Each of two belt axes in a benchtop robot turns its toothed belt round an idler at the far end. This part holds the idler and sets the belt's tension.

Heights are from the flat mounting face, lengths from the idler's axis, away from the motor.

1. The idler turns on an M5 x 20 screw put in from below, whose head bears at height 3 mm. Its stack of bearings and spacers ends at 16 mm, and its flanges are 23 mm across.
2. The belt's middle is at 6.5 mm. It pulls towards the motor with up to 150 N in all.
3. The mounting face has two M4 threads at 20 mm, 18 mm either side of the belt's centreline. Along that centreline runs a trough 24 mm wide and 3 mm deep, which gives room to the idler's lower flange and its screw's head.
4. The idler must shift by 2.5 mm along the belt.
5. A roof lies at 25 mm, and an end plate at 27.5 mm from the axis.
6. 800 a year.

The idler needs support from above while the belt passes freely on both sides, so the bracket is an arm over the idler with a foot behind it. It is milled from 6061-T6 from two sides, with no undercut.

The arm is 18 mm wide and lies between 16 and 23 mm, so its M5 thread is 7 mm long and 2 mm stay free under the roof. The belt pulls 13 mm below the arm's middle: 150 N x 13 mm over a section modulus of 147 mm³ gives 13 MPa, which is little for this alloy.

The foot spreads to 50 mm to reach the two M4 screws. Its ears are only 7 mm high, so short screws do and a key reaches them from above. Their slots give the 2.5 mm of take-up along the belt. The foot ends 25.5 mm from the axis. The take-up, half of it each way, brings it to 26.75 mm, and the M4 screws have another 0.25 mm of play in their 4.5 mm slots, so the foot reaches 27 mm when the bracket is pulled fully back. That leaves 0.5 mm to the end plate at 27.5 mm, which a foot ending at 26 mm would touch. Behind the slots 2 mm of metal remain.

CAD program (build123d, mm):

```python
"""Idler bracket."""

import math
from build123d import *

RIGHT = (1, 0, 0)
BACK = (0, 1, 0)
DOWN = (0, 0, -1)
SIDES = (-1, 1)
PITCH = {2.5: 0.45, 3: 0.5, 4: 0.7, 5: 0.8, 6: 1, 8: 1.25}
TAP_DRILL = {2.5: 2.05, 3: 2.5, 4: 3.3, 5: 4.2, 6: 5, 8: 6.8}
CLEAR = {2.5: 2.9, 3: 3.4, 4: 4.5, 5: 5.5, 6: 6.6, 8: 9}
RAIL_15 = (425, 15, 10, 40, 11, 4.5, 16, 4, 32, 42, 26.7, 20, 25, 4)
BLOCK_TOP = RAIL_15[6]
BELT_SPAN = 420
BRACKET_ARM, BRACKET_FOOT, BRACKET_TOP, BRACKET_EAR = (-7, 18), (14, 25.5, 50), 23, 7
BRACKET_SCREWS, BELT_TAKE_UP = [(BELT_SPAN + 20, s * 18) for s in SIDES], 2.5
CUT = Mode.SUBTRACT


def facing(point, way, across=None):
    """A place whose z points that way."""
    return Location(Plane(point, across or (BACK if abs(way[0]) > 0.9 else RIGHT), way) if across or not (way[0] and way[1]) else Plane(point, z_dir=way))


def outline(points, mode=Mode.ADD):
    """A polygon through (x, y); a third number rounds that corner."""
    corners, edges = [], []
    for before, here, after in zip(points[-1:] + points[:-1], points, points[1:] + points[:1]):
        p = Vector(*here[:2])
        if len(here) < 3 or not here[2]:
            corners.append([p])
            continue
        a, b = (Vector(*before[:2]) - p).normalized(), (Vector(*after[:2]) - p).normalized()
        half = math.radians(a.get_angle(b)) / 2
        corners.append([p + a * (here[2] / math.tan(half)), p + (a + b).normalized() * (here[2] / math.sin(half) - here[2]), p + b * (here[2] / math.tan(half))])
    for corner, following in zip(corners, corners[1:] + corners[:1]):
        if len(corner) == 3:
            edges.append(Edge.make_three_point_arc(*corner))
        if (corner[-1] - following[0]).length > 1e-6:
            edges.append(Edge.make_line(corner[-1], following[0]))
    face = Face(Wire(edges))
    add(face if face.normal_at().Z > 0 else -face, mode=mode)


def span(size, middle=0):
    return (middle - size / 2, middle + size / 2)


def block(xs, ys, zs, mode=Mode.ADD):
    with Locations((sum(xs) / 2, sum(ys) / 2, sum(zs) / 2)):
        Box(abs(xs[1] - xs[0]), abs(ys[1] - ys[0]), abs(zs[1] - zs[0]), mode=mode)


def pegs(points, way, d, length, mode=Mode.ADD):
    with Locations(*[facing(p, way) for p in points]):
        Cylinder(d / 2, length, align=(Align.CENTER, Align.CENTER, Align.MIN), mode=mode)


def holes(points, way, d, depth):
    pegs(points, way, d, depth, CUT)


def tapped(points, way, m, depth, blind=False):
    """Threads at their major diameter; a blind one is drilled three pitches deeper."""
    holes(points, way, m, depth)
    if blind:
        holes(points, way, TAP_DRILL[m], depth + 3 * PITCH[m])


(nose, arm), (near, far, wide) = BRACKET_ARM, BRACKET_FOOT
with BuildPart() as bracket:
    with BuildSketch():
        outline([(nose, -arm / 2, 4), (near, -arm / 2, 4.5), (near, -wide / 2), (far, -wide / 2), (far, wide / 2), (near, wide / 2), (near, arm / 2, 4.5), (nose, arm / 2, 4)])
    extrude(amount=BRACKET_TOP)
    block((nose, near), span(wide), (0, BLOCK_TOP), CUT)
    for s in SIDES:
        block((near, far), (s * (arm / 2 + 4.5), s * wide / 2), (BRACKET_EAR, BRACKET_TOP), CUT)
    with BuildSketch():
        with Locations(*[(x - BELT_SPAN, y) for x, y in BRACKET_SCREWS]):
            SlotCenterToCenter(BELT_TAKE_UP, CLEAR[4])
    extrude(amount=BRACKET_EAR, mode=CUT)
    tapped([(0, 0, BRACKET_TOP)], DOWN, 5, BRACKET_TOP - BLOCK_TOP)

result = bracket.part
```
